- One of two doors that close the electrical bay of a router's cabinet, which holds 220 V mains parts on 4 mm² wire; 300 a year.
- The doorway is 850 mm wide and 318 mm high, cut in a 1.5 mm panel. The doors meet at its middle and lie flush with the panel.
- Datum: the hinged edge of the doorway, at mid-height, on the panel's outer face.
- It turns on two fixed pins of 6 mm, above and below, 12 mm from the datum edge and 10 mm behind the face. A 1.6 mm nylon washer sits at each; the faces behind the washers are 318.5 mm apart, the lower one level with the doorway's lower edge. It opens 100 degrees.
- A fixed bar crosses behind the meeting edges, 19.5 mm behind the face. The other door has a strip, 1.5 mm thick, that lies against this bar; this door must hold it shut.
- A cam lock for a 22.3 mm hole sits 348 mm from the datum edge, 5 mm above mid-height.
- A hand may lean on the free edge with 100 N.
- Splashes from outside.

A flat sheet would flap and have nowhere to put the hinge. The door is a shallow pan of 1.5 mm DC01, laser-cut, folded 18 mm deep on all four sides and painted against rust. It ends 1.5 mm short of the bar, which is just the thickness of the other door's strip, so one lock holds both doors.

The pan is 422 mm wide and 314.8 mm high. That leaves 2 mm at the hinge, half of a 2 mm gap between the doors, and in height the two washers with 318.5 - 314.8 - 3.2 = 0.5 mm of play.

The upper and lower flanges are the hinge: a 6.3 mm hole in each turns on its pin. A 100 N lean at the free edge pulls on the pins with 100·412/315 = 131 N, which the flanges take in their own plane.

Paint and nylon washers part the door from the frame, so without an earth a loose mains wire could make it live. An M5 x 12 weld stud on its inner face, 40 mm from its hinged edge and 100 mm below mid-height, kept bare of paint, takes a flexible 4 mm² earth wire to the frame. The frame's designer is asked for a second M5 x 12 stud, also bare, on the rail beside the lower pin, for the wire's other end.

When the door opens, its hinged corner swings inward behind the thin panel, so the 2 mm gap is enough. Notches at the corners let all four sides fold. Each leaves a hole 4 mm square in the corner of the face, open to the electrics, so all four are filled with polyurethane sealant after painting.

Left open, the gaps of 2 mm at the hinge and about 1.6 mm above and below would lead splashes straight to the electrics. The panel's designer is asked for a lip of 1 mm EPDM above and below the doorway, bonded to the back of the panel and reaching 4 mm past its edge to lean on the door's sides. It stops 25 mm short of each end, as the posts that carry the pins stand only 0.5 mm behind the panel. There a 3 mm cord of soft EPDM foam, glued to the doorway's edge in front of the washer, fills the gap. At the hinge such a lip would be pinched: at 100 degrees the door's face comes within 12·sin 100° + 10·cos 100° - 10 = 0.1 mm of the doorway's edge. There the door itself has an EPDM angle of 10 x 10 x 1 mm, one leg bonded to its hinged side and the other lying against the back of the panel; it swings inward, clear of the panel, as the door opens. The model below shows the steel alone, without the rubber.

The part in CadQuery (millimetres):

```python
"""Front door."""

import cadquery as cq

EDGE_BREAK = 0.3
SHEET = 1.5
SEAM = 0.2
RELIEF = 2.3
DOORWAY_Y, DOORWAY_Z = (-365, 485), (197, 515)
DOOR_GAP, DOOR_DEPTH, DOOR_PIVOT, DOOR_WASHER = 2, 18, 10, 1.6
PIVOT_D = 6
DOOR_W = (DOORWAY_Y[1] - DOORWAY_Y[0] - 3 * DOOR_GAP) / 2
DOOR_H = DOORWAY_Z[1] - DOORWAY_Z[0] - 2 * DOOR_WASHER
LOCK_AT = (346, 5, 0)
DOOR_EARTH, STUD_D, STUD_L = (40, -100, SHEET), 5, 12
BUTTON_HOLE = 22.3


def corners(size, height):
    """Square posts centred on the four corners of the door."""
    return (
        cq.Workplane("XY", origin=(DOOR_W / 2, 0, 0))
        .rarray(DOOR_W, DOOR_H, 2, 2)
        .rect(2 * size, 2 * size)
        .extrude(height)
    )


def door_pan():
    """A door: x from its own hinged edge, which lies 2 mm inside the doorway's, y up from mid-height, z into the cabinet."""
    inside = (
        cq.Workplane("XY", origin=(SHEET, 0, SHEET))
        .box(DOOR_W - 2 * SHEET, DOOR_H - 2 * SHEET, DOOR_DEPTH - SHEET, centered=(False, True, False))
        .faces("<Z").edges().fillet(SHEET)
    )
    return (
        cq.Workplane("XY")
        .box(DOOR_W, DOOR_H, DOOR_DEPTH, centered=(False, True, False))
        .faces("<Z").edges().fillet(2 * SHEET)
        .cut(inside)
        .cut(corners(SHEET + SEAM, DOOR_DEPTH))
        .cut(corners(SHEET + SEAM + RELIEF, 2 * SHEET + 1))
    )


def is_cut_edge(edge):
    """The cut edges on both sides of the sheet, all but the inner seams of the pan's corners."""
    length, centre = edge.Length(), edge.Center()
    if abs(length - SHEET) < 0.01:  # across the sheet
        return False
    if length > 100:  # the rim, not the limits of the bends
        return centre.z > DOOR_DEPTH - 0.01
    if length > 10:  # upright ends of the walls, outside only
        return min(centre.x, DOOR_W - centre.x, DOOR_H / 2 - abs(centre.y)) < 0.01
    return True


def make_front_door(edge=EDGE_BREAK):
    """Once it is painted, its four corner notches are filled with sealant and an EPDM angle is bonded to its hinged side (neither is drawn)."""
    door = door_pan()
    if edge:
        door = door.edges().filter(is_cut_edge).chamfer(edge)
    pivots = (
        cq.Workplane("XZ", origin=(DOOR_PIVOT, DOOR_H / 2, DOOR_PIVOT))
        .circle((PIVOT_D + 0.3) / 2)
        .extrude(DOOR_H)
    )
    button = cq.Workplane("XY", origin=LOCK_AT).circle(BUTTON_HOLE / 2).extrude(SHEET)
    # weld stud M5 for the earth wire, kept bare of paint
    stud = cq.Workplane("XY", origin=DOOR_EARTH).circle(STUD_D / 2).extrude(STUD_L)
    return door.cut(pivots).cut(button).union(stud)


result = make_front_door()
```
